A robot's wrist hangs in a fork round the end of its forearm, and this shaft is the pivot. Measured from the forearm's middle plane, the forearm is 44 mm wide to each side with a 25 mm H7 bore; a spacer fills each side out to 53 mm; then comes a 25 × 47 × 12 mm ball bearing fixed in the near cheek, and a 25 × 42 × 9 mm one that floats in the far cheek. The shaft stays still in the forearm, goes in from the near side once the fork is in place, and must clamp both inner rings; covers leave 71 mm on either side. It carries up to 1.5 kN across both bearings. One per arm, 400 a year.

Half the load acts at a bearing's middle, 15 mm outside the forearm: 750 × 0.015 = 11 N m, or 7 MPa on 25 mm. Strength is no issue. The bearings set the diameter, and plain C45 turned from bar is enough.

Assembly shapes the rest. The shaft has to pass through both bearings, two spacers and the forearm, so only the first 12 mm, under the fixed bearing, are a full js6 seat. Beyond that it is 0.03 mm smaller and slides.

A head 32 mm across and 3 mm high bears on the near inner ring. The stack is 127 mm long and the shank 126 mm, so an end plate at the far side clamps rings, spacers and forearm into one solid pile. Its screw goes into an M8 thread, 16 mm deep. The far bearing's outer ring can slide, so the clamping puts no side load on the balls.

The model, in build123d:

```python
"""Wrist shaft. z = 0 is the head's underside, 65 mm to the near side of the forearm's middle plane; the shank runs along -z, toward the far side."""

import math
from collections import namedtuple
from build123d import *

LEAD_IN = 0.5
PLAY = 0.03  # off a pilot or pin that slides into an H7 bore
PITCH = {3: 0.5, 4: 0.7, 5: 0.8, 6: 1, 8: 1.25, 10: 1.5, 12: 1.75}


def under(z):
    """A face that looks along -z; its y is the piece's -y."""
    return Plane((0, 0, z), x_dir=(1, 0, 0), z_dir=(0, 0, -1))


Holes = namedtuple("Holes", "face spots d depth kind sink pitch", defaults=("drill", None, None))
LUG_T = 28
EYE_GAP = 2
EYE_LIP = 4
ROD_BEARING = (20, 42, 12)
PIN_HEAD = (26, 3)
PIVOT_FACE = 67
WRIST_BEARING = (25, 47, 12)
FLOATING_BEARING = (25, 42, 9)  # 6905-2RS, which slides in the far cheek
WRIST_HEAD = (32, 3)
WRIST_CAP_SEAT = 2
WRIST_RACE_Z = PIVOT_FACE - WRIST_CAP_SEAT - WRIST_BEARING[2]
PIN_TAP_DEPTH = 16


def pitch_of(h):
    return h.pitch or PITCH[h.d]


def drilled_depth(h):
    """How deep the full diameter of a blind hole's drill goes."""
    return h.depth + (3 * pitch_of(h) if h.kind == "tap" else 1.5)


def drill_size(h):
    return round(h.d - pitch_of(h) + 0.01, 1) if "tap" in h.kind else h.d - 0.2 if "ream" in h.kind else h.d


def turned(*points):
    """A half section (radius, z), revolved."""
    with BuildPart() as part:
        with BuildSketch(Plane.XZ):
            with BuildLine():
                Polyline(*points, close=True)
            make_face()
        revolve(axis=Axis.Z)
    return part.part


def drill(*patterns):
    """Cuts hole patterns in the part that is being built. A counterbore of negative depth is a spot face that clears so much above."""
    for h in patterns:
        r, core = h.d / 2, drill_size(h) / 2
        mouth = [(0, 0.01), (r, 0.01)]
        if h.sink:
            s, deep = h.sink[0] / 2, h.sink[1]
            mouth = [(0, max(-deep, 0.01)), (s, max(-deep, 0.01)), (s, min(-deep, 0)), (r, r - s if deep == 0 else min(-deep, 0))]
        if h.kind in ("tap", "ream", "blind"):
            step = [(r, -h.depth), (core, -h.depth)] if core < r else []
            point = core / math.tan(math.radians(118 if h.kind == "blind" else 140) / 2)
            end = [*step, (core, -drilled_depth(h)), (0, -drilled_depth(h) - point)]
        else:
            end = [(r, -h.depth - 0.01), (0, -h.depth - 0.01)]
        cutter = turned(*mouth, *end)
        with Locations(*(h.face.location * Pos(*p) for p in h.spots)):
            add(cutter, mode=Mode.SUBTRACT)


def pin_section(d, head, journal, length):
    """A headed pin along -z; past its journal it slides."""
    r, slim = d / 2, d / 2 - PLAY / 2
    step = [(slim, -journal - 0.5), (r, -journal)] if journal else [(slim, 0)]
    return [(0, -length), (slim - 1, -length), (slim, 1 - length), *step, *([(r, 0)] if journal else []), (head[0] / 2, 0), (head[0] / 2, head[1] - LEAD_IN), (head[0] / 2 - LEAD_IN, head[1]), (0, head[1])]


ROD_PIN_L = 2 * ROD_BEARING[2] + EYE_LIP + EYE_GAP + LUG_T - 1
WRIST_SHAFT_L = 2 * WRIST_RACE_Z + WRIST_BEARING[2] + FLOATING_BEARING[2] - 1
PINS = {"rod": (ROD_BEARING[0], PIN_HEAD, 2 * ROD_BEARING[2], ROD_PIN_L), "wrist": (WRIST_BEARING[0], WRIST_HEAD, WRIST_BEARING[2], WRIST_SHAFT_L)}
kind = "wrist"

with BuildPart() as pin:
    add(turned(*pin_section(*PINS[kind])))
    drill(Holes(under(-PINS[kind][3]), [(0, 0)], 8, PIN_TAP_DEPTH, "tap"))

result = pin.part
```
